Design the insulator between one coil and its iron tooth in a 200 V servo motor. A motor has twelve, at 30° pitch, so 120,000 are needed a year.

- Tooth: 7.2 mm wide, 75 mm along the motor. It is free from 25 mm off the motor axis out to a yoke flat at 40.9 mm. The part is pushed on from the outer end before the yoke is fitted.
- Coil: 23 turns of 1.2 mm wire, wound directly on the part while it turns on a spindle.
- A flat connection board rests on the part, 9 mm beyond the stack's end.
- The surface path from wire to iron must be at least 2.5 mm.
- Insulation class F, 155 °C, with varnish applied afterwards.

Every 0.1 mm of wall takes room from copper, yet the insulation must have no seam. I mould it in one piece from PPS-GF40, which stands 155 °C and fills 0.9 mm walls.

A barrel surrounds the tooth with 0.05 mm of play at each side and 0.3 mm at each end of the stack. Cheeks at both ends of the barrel hold the wire and lengthen the surface path to the iron. They use the width that the 30° pitch allows: 13 mm at the inner end, where the sector is 13.4 mm wide, and 20.6 mm at the outer end, where it is at least 21.4 mm.

The outer cheek rises 9 mm beyond the stack and is cut flat there to carry the board.

The hollow widens by 0.5° a side from its middle toward both ends, so two slides can leave it. The barrel's corners are rounded to 1.2 mm for the wire.

The part in CadQuery (millimetres):

```python
"""Bobbin. It sits on a tooth that lies along x, with z = 0 in the middle of the stack."""

import math
import cadquery as cq

SHEET_T = 0.5
SHEETS = 150
STACK_L = SHEETS * SHEET_T
TOOTH_W = 7.2
YOKE_FLAT = 40.9  # from the axis, square to each tooth
BOBBIN_FROM = 25  # from the axis
BOBBIN_WALL = 0.9
BOBBIN_PLAY, BOBBIN_END_PLAY = 0.05, 0.3  # to the tooth's sides and the yoke; to the stack's ends
BOBBIN_DRAFT = 0.5
CHEEK_T = 0.9
INNER_CHEEK_W, OUTER_CHEEK_W = 13, 20.6
CHEEK_H, CHEEK_CLIP = 9, 0.4  # the outer cheek carries the board so far from the stack, on a flat
BARREL_CORNER_R, CHEEK_ROOT_R, TOOTH_WINDOW_R = 1.2, 0.4, 0.25


def slope(angle):
    return math.tan(math.radians(angle))


BOBBIN_TO = YOKE_FLAT - BOBBIN_PLAY
BOBBIN_MIDDLE = (BOBBIN_FROM + BOBBIN_TO) / 2
TOOTH_ROOM = (TOOTH_W / 2 + BOBBIN_PLAY, STACK_L / 2 + BOBBIN_END_PLAY)


def tooth_window():
    """The bobbin's hollow, which widens from the middle to each cheek."""
    section = cq.Sketch().rect(2 * TOOTH_ROOM[0], 2 * TOOTH_ROOM[1]).vertices().fillet(TOOTH_WINDOW_R)
    return (
        cq.Workplane("YZ", origin=(BOBBIN_MIDDLE, 0, 0))
        .placeSketch(section)
        .extrude(BOBBIN_TO - BOBBIN_MIDDLE, taper=-BOBBIN_DRAFT)
        .mirror("YZ", (BOBBIN_MIDDLE, 0, 0), union=True)
    )


def barrel_outline():
    """What the wire is wound on; its ends are drafted from the parting line."""
    y, z = [half + (BOBBIN_TO - BOBBIN_MIDDLE) * slope(BOBBIN_DRAFT) + BOBBIN_WALL for half in TOOTH_ROOM]
    end = [(y, z), (0, z + y * slope(BOBBIN_DRAFT)), (-y, z)]
    corners = end + [(-a, -b) for a, b in end]
    return cq.Sketch().polygon(corners + corners[:1]).vertices("<X or >X").fillet(BARREL_CORNER_R)


inner, outer, lean = BOBBIN_FROM + CHEEK_T, BOBBIN_TO - CHEEK_T, slope(BOBBIN_DRAFT) * OUTER_CHEEK_W
side = [(inner - lean, OUTER_CHEEK_W), (outer + lean, OUTER_CHEEK_W)]
winding_room = (
    cq.Workplane("XY")
    .polyline([(inner, 0), *side, (outer, 0), *[(x, -y) for x, y in reversed(side)]])
    .close()
    .extrude(STACK_L, both=True)
)
inner_cheek = (
    cq.Workplane("YZ", origin=(BOBBIN_FROM, 0, 0))
    .slot2D(STACK_L + INNER_CHEEK_W, INNER_CHEEK_W, 90)
    .extrude(2 * CHEEK_T)
)
outer_cheek = (
    cq.Workplane("YZ", origin=(BOBBIN_TO, 0, 0))
    .slot2D(STACK_L + 2 * (CHEEK_H + CHEEK_CLIP), OUTER_CHEEK_W, 90)
    .extrude(-2 * CHEEK_T)
    .intersect(cq.Workplane("XY").box(2 * YOKE_FLAT, 2 * OUTER_CHEEK_W, STACK_L + 2 * CHEEK_H))
)
barrel = (
    cq.Workplane("YZ", origin=(BOBBIN_FROM, 0, 0))
    .placeSketch(barrel_outline())
    .extrude(BOBBIN_TO - BOBBIN_FROM)
)
bobbin = inner_cheek.union(outer_cheek).cut(winding_room).union(barrel)
bobbin = (
    bobbin.faces()
    .filter(lambda f: f.BoundingBox().xlen > 2 * CHEEK_T)
    .edges()
    .filter(lambda e: abs(e.Center().x - BOBBIN_MIDDLE) > CHEEK_T)
    .fillet(CHEEK_ROOT_R)
)

result = bobbin.cut(tooth_window())
```
